In a robot finger, a push rod turns the first segment through a pair of cranks, one on each side of the rod's end. Design one crank; both are identical.

Positions are from the knuckle axis, y toward the palm and z toward the fingertip, in mm:

- knuckle: a 2.97 mm pivot passes through at 0, 0; a bronze drum on it holds the pair 2.5 apart
- rod: a 2 mm pin at -6.3, -4.85, fixed in both cranks
- segment: a 3 mm pin at -4.6, 6.3, fixed in both cranks
- the bracket's cheek stands 1.2 from the drum's end, which is all the room for each crank; the bracket stands still as the cranks turn, and on the knuckle's palm side it closes this room below z -3.3, and beyond y 4.8 below z -0.6
- the segment's inner wall lies at y -8.3 behind the rod pin and comes in to y -7.3 at z -1.6

The rod pushes with up to 1,150 N on the pair. The knuckle turns 92 degrees. Needed: 8,000 a year, for dry rooms.

Each crank takes half the rod's force, 575 N, in a 1.2 mm gap. That calls for a thin, hard plate. I cut it by laser from 1 mm spring stainless 301, which leaves 0.2 mm to the cheek. The chamfers at the rod pin's hole leave 0.8 mm of seat, so the mean bearing pressure is 575 / (2 × 0.8) = 360 MPa, which hard 301 bears.

All three holes lie in one plate, so the force goes from rod pin to segment pin without a joint between. The two pin holes are reamed 0.02 mm under size for a press fit; the knuckle hole is reamed to 3 mm. Reaming in a jig also sets their distances more closely than the laser would.

The metal round the segment pin has a radius of 2.7 mm. At the rod pin it is only 1.9 mm, because the wall is 2 mm away. The back edge is waisted between those two eyes, where the wall comes closest.

The part in FreeCAD (millimetres):

```python
"""Crank plate."""

import math
import FreeCAD as App
import Part
from FreeCAD import Vector

PIVOT_D, PIN_D = 3, 2
PIN_RUN = 2.03
PRESS = 0.02  # by which a dowel's seat is reamed under size
DRIVE_LINK = (12.2, 2.2, 1.9, PIN_RUN + 0.04)  # length, thickness of the blade, radius and bore of the eye, which has room to move in hardening
CRANK_PIN, KEY_PIN = (-6.3, -4.85), (-4.6, 6.3)
CRANK_T = 1


def outline(corners, x):
    """The face within corners and eyes, across X at x.

    Each corner is (y, z, radius of the eye, radius of the rounding), counterclockwise.
    """
    sides, ends, edges = [], [], []
    for p, q in zip(corners, corners[1:] + corners[:1]):
        a, b = Vector(x, p[0], p[1]), Vector(x, q[0], q[1])
        lean = math.degrees(math.asin((q[2] - p[2]) / (b - a).Length))
        way = App.Rotation(Vector(1, 0, 0), -lean).multVec((b - a).normalize())
        out = Vector(0, way.z, -way.y)
        sides.append((a + out * p[2], way, b + out * q[2]))
    for c, (_, before, a), (b, after, _) in zip(corners, sides[-1:] + sides, sides):
        if not c[2]:
            turn = math.atan2(before.cross(after).x, before.dot(after))
            run = c[3] * abs(math.tan(turn / 2))
            a, b = a - before * run, b + after * run
        chord = b - a
        bend = math.atan2(before.cross(chord).x, before.dot(chord))
        middle = (a + b) * 0.5 + Vector(0, chord.z, -chord.y) * (math.tan(bend / 2) / 2)
        ends.append((a, middle, b))
    for p, q in zip(ends, ends[1:] + ends[:1]):
        edges.append(Part.Arc(*p).toShape())
        edges.append(Part.LineSegment(p[2], q[0]).toShape())
    return Part.Face(Part.Wire(edges))


def from_both_sides(half, at, d, lead):
    """A hole along X that is reamed in line, with a lead-in at each mouth."""
    r = d / 2
    profile = [
        (-half - lead, 0),
        (-half - lead, r + 2 * lead),
        (-half + lead, r),
        (half - lead, r),
        (half + lead, r + 2 * lead),
        (half + lead, 0),
    ]
    points = [Vector(x, at[0], at[1] + z) for x, z in profile]
    face = Part.Face(Part.makePolygon(points + points[:1]))
    return face.revolve(Vector(0, *at), Vector(1, 0, 0), 360)


def flat_link(corners, holes, thickness):
    link = outline(corners, -thickness / 2).extrude(Vector(thickness, 0, 0))
    for at, d in holes:
        link = link.cut(from_both_sides(thickness / 2, at, d, thickness / 10))
    return link


CRANK_PLATE = (
    [
        (0.2, 0.3, 2.7, 0),
        (*KEY_PIN, 2.7, 0),
        (-6.8, -0.6, 0, 6),
        (*CRANK_PIN, DRIVE_LINK[2], 0),
        (-2.2, -2.6, 0, 4),
    ],
    [(CRANK_PIN, PIN_D - PRESS), (KEY_PIN, PIVOT_D - PRESS), ((0, 0), PIVOT_D)],
    CRANK_T,
)

result = flat_link(*CRANK_PLATE)
Part.show(result)
```
